Two-legged robot, up to 70 kg: design the plate that spreads its weight over the sole. Distances are from the point under the ankle.

- An ankle clevis, 20 mm wide, stands on it from 54 mm ahead to 42 mm behind. It has M5 threads at 42 and 12 ahead and 12 and 34 behind, and 4 mm dowel holes at 28 ahead and 23 behind.
- The ankle drives can press the toe down with 114 N m.
- Between clevis and floor there are 14 mm, of which a bonded rubber sole needs at least 5.
- A shoe-shaped cover sits over it, 108 mm wide, from 158 ahead to 76 behind. It has screw bosses for 2.9 mm tapping screws at 96 ahead, 26 to each side, and at 56 behind.
- Nothing may stand out below.
- Indoor floors. 200 a year.

With its toe edge 156 mm ahead, the plate meets 114 / 0.156 = 730 N there. It bends most at the clevis's front end, 102 mm behind that edge: 75 N m.

I mill it from 7075-T6, 8 mm thick, which leaves 6 mm for the sole. Four pockets from above leave a 3 mm floor, and a 30 mm wide rib stays solid under the clevis. At the clevis's front end the section is about 96 mm wide, 32 of it pocketed, and the stress is roughly 99 MPa, far below the alloy's yield point.

The outline follows the shoe at toe, ball and heel: 230 mm long and widest across the ball of the foot, where it steadies the robot sideways. At the waist it is narrower, and the shoe's hem stands out up to 9 mm on each side. All screws come from below. The M5 heads are countersunk and the shoe's heads sit in 5 mm deep counterbores, so the sole has a flat face to bond to. Two dowels locate the clevis.

CAD program (FreeCAD, mm):

```python
"""Foot plate. The origin is at the ankle, 60 above the floor, and the toe points to -y."""

import math
import FreeCAD as App
import Part
from FreeCAD import Vector

Z = Vector(0, 0, 1)
ANKLE_Z = 60
CLEARANCE = {2: 2.4, 2.5: 2.9, 3: 3.4, 4: 4.5, 5: 5.5, 6: 6.6}
COUNTERBORE = {2: 4.2, 2.5: 5, 3: 6, 4: 7.5, 5: 9, 6: 11}
SUNK_HEAD = 2.24  # ISO 10642, in diameters
LEAD_IN = 0.4
SOLE, FOOT_PLATE = 6, 8
FOOT_TOP = -ANKLE_Z + SOLE + FOOT_PLATE
FOOT_EDGE = [(-38, 74, 30), (-41, 0, 200), (-54, -100, 100), (-44, -156, 38), (44, -156, 38), (54, -100, 100), (41, 0, 200), (38, 74, 30)]
CLEVIS_SCREWS, CLEVIS_DOWELS = [(0, -42), (0, -12), (0, 12), (0, 34)], [(0, -28), (0, 23)]
SHOE_SCREWS = [(-26, -96), (26, -96), (0, 56)]


def outline(corners, z):
    """A face at height z through corners (x, y, radius)."""
    points, runs = [Vector(x, y, z) for x, y, r in corners], []
    for k, (p, corner) in enumerate(zip(points, corners)):
        back, on = (points[k - 1] - p).normalize(), (points[(k + 1) % len(points)] - p).normalize()
        half, r = back.getAngle(on) / 2, corner[2]
        runs.append([p + back * (r / math.tan(half)), p + (back + on).normalize() * (r / math.sin(half) - r), p + on * (r / math.tan(half))])
    edges = []
    for run, following in zip(runs, runs[1:] + runs[:1]):
        edges.append(Part.Arc(*run).toShape())
        edges.append(Part.LineSegment(run[-1], following[0]).toShape())
    return Part.Face(Part.Wire(edges))


def rect(x0, x1, y0, y1, r, z):
    return outline([(x0, y0, r), (x1, y0, r), (x1, y1, r), (x0, y1, r)], z)


def bored(points, z, d, depth):
    """Holes down from z that fit, with a lead-in."""
    tools = []
    for x, y in points:
        p = Vector(x, y, z)
        tools.append(Part.makeCone(d / 2 + LEAD_IN, d / 2, LEAD_IN, p, -Z))
        tools.append(Part.makeCylinder(d / 2, depth, p, -Z))
    return tools


def counterbored(points, z, m, depth, head):
    """Screw holes up from z, with the head sunk in a counterbore."""
    tools = []
    for x, y in points:
        p = Vector(x, y, z)
        tools.append(Part.makeCylinder(COUNTERBORE[m] / 2, head, p, Z))
        tools.append(Part.makeCylinder(CLEARANCE[m] / 2, depth, p, Z))
    return tools


def countersunk(points, z, m, depth):
    """Screw holes up from z, with a countersink."""
    top, r = SUNK_HEAD * m / 2, CLEARANCE[m] / 2
    tools = []
    for x, y in points:
        p = Vector(x, y, z)
        tools.append(Part.makeCone(top, r, top - r, p, Z))
        tools.append(Part.makeCylinder(r, depth, p, Z))
    return tools


def make_foot_plate():
    under = FOOT_TOP - FOOT_PLATE
    part = outline(FOOT_EDGE, under).extrude(Z * FOOT_PLATE)
    pockets = []
    for s in (1, -1):
        pockets.append(rect(s * 15, s * 31, -82, 30, 6, under + 3).extrude(Z * (FOOT_PLATE - 3)))
        pockets.append(rect(s * 5, s * 30, -138, -108, 6, under + 3).extrude(Z * (FOOT_PLATE - 3)))
    part = part.cut(pockets)
    part = part.cut(countersunk(CLEVIS_SCREWS, under, 5, FOOT_PLATE))
    part = part.cut(bored(CLEVIS_DOWELS, FOOT_TOP, 4, FOOT_PLATE))
    part = part.cut(counterbored(SHOE_SCREWS, under, 3, FOOT_PLATE, 5))
    return part


result = make_foot_plate()
Part.show(result)
```
